On the left wall of a laboratory robot, a gas spring and its anchor must be kept from fingers. Measured from the wall's outer face, with y back from the machine's front and z up from the bench, the spring's 15 mm tube lies 11 mm out, from its anchor at y 321, z 626 forward to y 195, and its 6 mm rod runs on to the door; opening the door tips the tube's front end down by about 21 mm. The door's cheek ends at y 177 with its outer face 25 mm out, which the cover should continue, and its arm, 4 to 7 mm out, reaches back to y 232 below z 580 and swings forward. M4 screws come through the 6 mm wall at (270, 552), (350, 552) and (350, 636); the yearly need is 40.

What is wanted is a light shell, open where the door's parts move. At 40 a year a mould doesn't pay, so I sinter it from PA12, which also allows the lip and bosses without supports.

The shell is 25 mm deep, level with the door's cheek, and spans y 192 to 377 and z 546 to 645. Its walls are 2 mm thick. The front is open for the rod, and the floor begins only at y 236, 4 mm behind the arm, so the arm can swing out. But when the door shuts, the arm comes back to those 4 mm and can crush a finger against the floor's edge. Inside the mouth, the arm's sloping upper edge also closes to 9 mm from the tube's front end. The cheek closes to 18 mm from the tube and 15 mm from the cover's front edge, where a finger needs 25 mm. A shorter floor would spare the finger only at the floor, and open the way to the spring. So I ask the door's designer to end both arm and cheek at y 165, 7 mm behind the screws that join them, before the cover is fitted; this leaves a finger 71 mm at the floor, 30 mm at the tube and 27 mm at the cover's front edge. One trap is left: as the door shuts, the tube rises to 9.5 mm below the cover's top and can crush a finger put in above it. So before the cover is made, its top must rise 16 mm, to z 661, with a back where it stands above the wall; the model doesn't have this yet.

At the front a lip covers the outer part of the tube's end, whether the door is shut or open. It starts 16 mm from the wall, 2 mm outside the rod. With the door open, the tube's end hangs at z 598 to 613, and a lip that stopped at z 612 would leave it bare to fingers, so the lip reaches down to z 595. Three 10 mm bosses reach the wall and hold melted-in M4 inserts, so no screw shows outside. The rear corners are rounded by 8 mm, and the outer edges are chamfered except at the open front.

The model, in OpenSCAD:

```openscad
/* Left hinge cover. */

$fn = 96;

eps = 0.01;

INSERT_THREAD = 4;
INSERT_LENGTH = 6;
CELL = 20;
HALF = CELL / 2;
POST_X = 270;
OUTER_X = POST_X + HALF;
PANEL_T = 6;
SKIN_X = OUTER_X + PANEL_T;
CHEEK_X = 293;
CHEEK_T = 18;
HINGE_COVER_Y = [192, 377];
HINGE_COVER_Z = [546, 645];
HINGE_COVER_MOUTH = 236;
HINGE_COVER_LIP = [9, 50];
HINGE_COVER_SCREWS = [[350, 552], [350, 636], [270, 552]];
WALL = 2;  // of printed covers

CORNER_R = 8;
INNER_R = 6;
CHAMFER = 1.5;

depth = CHEEK_X + CHEEK_T - SKIN_X;
front = HINGE_COVER_Y[0];
rear = HINGE_COVER_Y[1];
low = HINGE_COVER_Z[0];
high = HINGE_COVER_Z[1];

// The modules below draw y, z across and x upward.

module corner_post() {
    cylinder(r = CORNER_R, h = depth - CHAMFER);
    translate([0, 0, depth - CHAMFER])
        cylinder(r1 = CORNER_R, r2 = CORNER_R - CHAMFER, h = CHAMFER);
}

// Rounded and chamfered all round, then cut square at the front
module body() {
    difference() {
        hull()
            for (y = [front - CORNER_R, rear - CORNER_R], z = [low + CORNER_R, high - CORNER_R])
                translate([y, z, 0]) corner_post();
        translate([front - 3 * CORNER_R, low - 1, -1])
            cube([3 * CORNER_R, high - low + 2, depth + 2]);
    }
}

// open toward the door, whose arm swings out at the front
module cavity() {
    translate([0, 0, -eps])
        linear_extrude(depth - WALL + eps) {
            hull() {
                translate([front - eps, low + WALL])
                    square([1, high - low - 2 * WALL]);
                for (z = [low + WALL + INNER_R, high - WALL - INNER_R])
                    translate([rear - WALL - INNER_R, z]) circle(r = INNER_R);
            }
            translate([front - eps, low - eps])
                square([HINGE_COVER_MOUTH - front + eps, WALL + 2 * eps]);
        }
}

// lip ahead of the gas spring's tube, which tips down as the door opens
module lip() {
    translate([front, high - HINGE_COVER_LIP[1], depth - HINGE_COVER_LIP[0]])
        cube([WALL, HINGE_COVER_LIP[1] - WALL + eps, HINGE_COVER_LIP[0] - WALL + eps]);
}

module bosses(points, d, height) {
    for (point = points)
        translate(point) cylinder(d = d, h = height);
}

module insert_holes(points) {
    for (point = points)
        translate([point[0], point[1], -eps])
            cylinder(d = INSERT_THREAD + 1, h = INSERT_LENGTH + 1.5 + eps);
}

module right_hinge_cover() {
    rotate([90, 0, 90])
        difference() {
            union() {
                difference() {
                    body();
                    cavity();
                }
                lip();
                bosses(HINGE_COVER_SCREWS, 10, depth - WALL + eps);
            }
            insert_holes(HINGE_COVER_SCREWS);
        }
}

mirror([1, 0, 0]) right_hinge_cover();
```
